This bucket holds one sample cup and swings out level as its rotor spins up. Four per rotor makes 1,200 a year. The datum is the pivot axis, at the bucket's middle.

Two fixed trunnions face each other, 40 mm across, with tips 58 mm from the middle and chamfered 1 mm. They are straight for 13.5 mm, then swell at R15. It must lift off them by hand. The yoke's walls stand 80 mm either side; the windshield allows 124 mm radius about the axis.

The cup is oval, 183.8 x 143.2 mm outside at 43.2 mm up, narrowing 2° a side. There both long sides are dented to 53 mm from the middle over 41 mm. Its floor is curved at 115.1 mm about the axis, flat at 114.5 mm down, and its lip starts 39.7 mm up. At 5,000 rpm bucket and full cup pull 277 kN. It is wiped with ethanol.

Half the pull, 138 kN, comes on each trunnion, and every gram of bucket adds to it. I use 7075-T6, forged by backward extrusion with 2° of draft; at 1,200 a year the dies save milling a deep oval from solid. Rim and pockets are milled, then the bucket is hard anodised.

The walls are about 6 mm. The inside follows the cup with 0.6 mm of play at the sides, and the cup's curved floor rests on a like curve, so the bucket bears the sample's load.

The metal in the cup's dents holds two pockets, open below, whose round tops rest on the trunnions with 0.15 mm of play. Contact is 12 mm long: 138,000 / (40 x 12) = 288 MPa. Past the seat the mouth is rounded at R12, which keeps the load off the edge and clears the trunnion's swelling. The metal beside the pockets is the most heavily stressed, so a cyclic spin test must set the life.

The model, in build123d:

```python
"""Bucket."""

from functools import cache
from math import radians, tan
from build123d import *

TRUNNION_D = 40
TRUNNION_TIP = 58
TRUNNION_L = 28.5
TRUNNION_BLEND = 15
MOUTH_L, MOUTH_W, END_R = 177.8, 137.2, 64
DENT_Y, DENT_HALF, DENT_ANGLE, DENT_ROOT, DENT_BLEND = 50, 22, 48, 10, 16
CUP_H, CUP_WALL, CUP_DRAFT, CUP_FLOOR = 157.7, 3, 2, -114.5  # 2.29 L to the brim
BOTTOM_R, BOTTOM_HALF, BILGE_R, BOTTOM_BLEND = 115.1, 4, 71, 9
RIM_Z = CUP_FLOOR + CUP_H
BUCKET_GROW, BUCKET_TOP, BUCKET_R, BUCKET_DRAFT, BUCKET_EDGE = 9.5, 36.5, 121, CUP_DRAFT, 2
BUCKET_HALF, BUCKET_BILGE, BUCKET_BLEND = 10, 70, 17.5
CUP_PLAY, PIN_PLAY, END_PLAY = 0.6, 0.15, 0.5
POCKET_SEAT, POCKET_ROUND = TRUNNION_L - TRUNNION_BLEND, 12  # the pocket's rounded mouth keeps the load off its edge and clears the trunnion's blend
DIMPLE_D, DIMPLE_DEPTH = 7, 0.5  # room for the stub of the cup's sprue
ON_FLOOR = (Align.CENTER, Align.CENTER, Align.MIN)
HANGING = (Align.CENTER, Align.CENTER, Align.MAX)
FAR = 300


def slope(angle):
    return tan(radians(angle))


def drafted(outline, z0, z1, angle=0):
    """The outline at z0, drawn to z1 and narrowing by the angle."""
    with BuildPart() as body:
        extrude(Pos(0, 0, z0) * outline, abs(z1 - z0), dir=(0, 0, z1 - z0))
        if angle:
            draft(body.faces() - body.faces().filter_by(Axis.Z), Plane((0, 0, z0), z_dir=(0, 0, z1 - z0)), angle)
    return body.part


@cache
def oval(grow=0):
    """The mouth without its dents: four arcs."""
    x, rise = MOUTH_L / 2 - END_R, MOUTH_W / 2 - END_R
    y = (x**2 - rise**2) / (2 * rise)
    joint = Vector(x, 0) + Vector(x, y).normalized() * (END_R + grow)
    with BuildSketch() as shape:
        with BuildLine():
            for s in (1, -1):
                ThreePointArc((s * joint.X, -s * joint.Y), (s * (MOUTH_L / 2 + grow), 0), s * joint)
                ThreePointArc(s * joint, (0, s * (MOUTH_W / 2 + grow)), (-s * joint.X, s * joint.Y))
        make_face()
    return shape.sketch


@cache
def dented(grow=0):
    """The mouth with the two dents that leave room for the bucket's pockets."""
    floor = DENT_Y + grow
    root = DENT_HALF - grow * slope(DENT_ANGLE / 2)
    with BuildSketch() as shape:
        add(oval(grow))
        for s in (1, -1):
            Polygon((-root, s * floor), (root, s * floor), (root + 40, s * (floor + 40 * slope(DENT_ANGLE))),
                    (-root - 40, s * (floor + 40 * slope(DENT_ANGLE))), align=None, mode=Mode.SUBTRACT)
        fillet(shape.vertices().sort_by(lambda v: abs(v.X))[4:8], DENT_BLEND + grow)
        fillet(shape.vertices().sort_by(lambda v: abs(v.X))[:4], DENT_ROOT - grow)
    return shape.sketch


def tub(outline, top, angle, radius, half, bilge, blend):
    """A drafted wall that blends into a bottom curved about the pivot."""
    with BuildPart() as bottom:
        with BuildSketch(Plane.YZ):
            RectangleRounded(2 * (half + bilge), 2 * radius, bilge)
            split(bisect_by=Plane.XZ, keep=Keep.BOTTOM)
        revolve(axis=Axis.Y)
        with Locations((0, 0, -30)):
            Box(FAR, FAR, FAR, align=ON_FLOOR)
    with BuildPart() as body:
        add(drafted(outline, top, -radius - 1, angle))
        add(bottom.part, mode=Mode.INTERSECT)
        walls = [e for f in body.faces() if f.bounding_box().max.Z > 0 for e in f.edges()]
        fillet([e for e in walls if e.bounding_box().max.Z < -30], blend)
    return body.part


def cup_shape(grow):
    """The cup's inside, grown all round."""
    return tub(dented(grow), RIM_Z, CUP_DRAFT, BOTTOM_R - CUP_WALL + grow, BOTTOM_HALF, BILGE_R - CUP_WALL + grow, BOTTOM_BLEND + grow)


def bucket_room():
    """The cup has play at its sides, and lies on the curve of its floor."""
    with BuildPart() as room:
        add(Pos(0, 0, CUP_PLAY) * cup_shape(CUP_WALL + CUP_PLAY))
        split(bisect_by=Plane.XY.offset(CUP_FLOOR))
        with Locations((0, 0, CUP_FLOOR)):
            Cone(DIMPLE_D / 2 - 2 * DIMPLE_DEPTH, DIMPLE_D / 2, DIMPLE_DEPTH, align=HANGING)
    return room.part


POCKET_W, POCKET_Y = TRUNNION_D + PIN_PLAY, TRUNNION_TIP - END_PLAY


def bucket_outside():
    with BuildPart() as bucket:
        add(tub(oval(BUCKET_GROW), BUCKET_TOP, BUCKET_DRAFT, BUCKET_R, BUCKET_HALF, BUCKET_BILGE, BUCKET_BLEND))
        fillet(bucket.edges().group_by(Axis.Z)[-1], BUCKET_EDGE)
    return bucket.part


def bucket_pockets():
    """Open below; their round tops rest on the trunnions"""
    half, seat = POCKET_W / 2, POCKET_Y + POCKET_SEAT
    mouth = (half + POCKET_ROUND, seat + POCKET_ROUND)
    with BuildSketch() as section:
        with BuildLine():
            Polyline((half, seat), (half, POCKET_Y), (0, POCKET_Y), (0, mouth[1]), mouth)
            RadiusArc((half, seat), mouth, POCKET_ROUND)
        make_face()
    with BuildPart() as pockets:
        revolve(section.sketch, axis=-Axis.Y, revolution_arc=90)
        extrude(section.sketch, FAR / 2, dir=(0, 0, -1))
        mirror(about=Plane.YZ)
        mirror(about=Plane.XZ)
    return Pos(0, 0, -PIN_PLAY / 2) * pockets.part


with BuildPart() as bucket:
    add(bucket_outside())
    add(bucket_room(), mode=Mode.SUBTRACT)
    add(bucket_pockets(), mode=Mode.SUBTRACT)

result = bucket.part
```
